- Job: stiffen the thin top of a ukulele under its bridge and take the bridge's screws.
- Datum: the saddle's line on the instrument's centre, x toward the tail.
- Top: 2 mm linden plywood, glued to this part's whole upper face.
- Bridge, on the other side of the top: from x = -4.5 to 18, 72 mm across its wings. Its two 6 mm bosses stand 1 mm out of the top's underside at x = 13, 13.3 mm either side of centre.
- Two screws with 9 mm washers clamp from below.
- Load: the strings tip the bridge forward with 1,800 N mm, so its tail lifts.
- Room: a brace ends at x = -66; the body is over 160 mm wide inside here.
- Needed: 50,000 a year, for a life in changing humidity.

If the bridge's glue did nothing, the screws would hold its tail alone: 1,800 N mm over the 17.5 mm from its front edge is 103 N, or 51 N each. Round a 6.2 mm hole, a 9 mm washer bears on 33 mm², so the pressure is about 1.5 MPa. Birch plywood takes that better than the soft linden above it.

At 2 mm it is thicker than the 1 mm of boss that enters it, so the washers clamp wood and not plastic. The holes have 0.2 mm of play on the bosses, which place the plate during gluing.

It measures 44 × 120 mm and is centred on the bridge. It therefore reaches 24 mm past each wing and about 11 mm past front and back, and the top doesn't bend sharply at the bridge's edge. The 8 mm corners avoid a point where the glue could start to peel. A laser cuts it in one pass, and it is left bare.

The model, in FreeCAD:

```python
"""Bridge plate."""

import FreeCAD as App
import Part
from FreeCAD import Vector

BRIDGE_SPREAD = 40
PLY = 2
PATCH_LENGTH, PATCH_WIDTH, PATCH_CORNER = 44, 120, 8
BRIDGE_FRONT = -4.5
BRIDGE_BACK = 18
BRIDGE_MIDDLE = (BRIDGE_FRONT + BRIDGE_BACK) / 2
BRIDGE_SCREW_X = 13
SPIGOT_HOLE = 6.2
BRIDGE_SCREWS = [(BRIDGE_SCREW_X, side * BRIDGE_SPREAD / 3) for side in (1, -1)]

patch = Part.makeBox(
    PATCH_LENGTH,
    PATCH_WIDTH,
    PLY,
    Vector(BRIDGE_MIDDLE - PATCH_LENGTH / 2, -PATCH_WIDTH / 2, 0),
)
corners = [
    edge
    for edge in patch.Edges
    if abs(edge.Vertexes[0].Z - edge.Vertexes[-1].Z) > PLY / 2
]
patch = patch.makeFillet(PATCH_CORNER, corners)
holes = [
    Part.makeCylinder(SPIGOT_HOLE / 2, PLY, Vector(x, y, 0))
    for x, y in BRIDGE_SCREWS
]

result = patch.cut(holes)
Part.show(result)
```
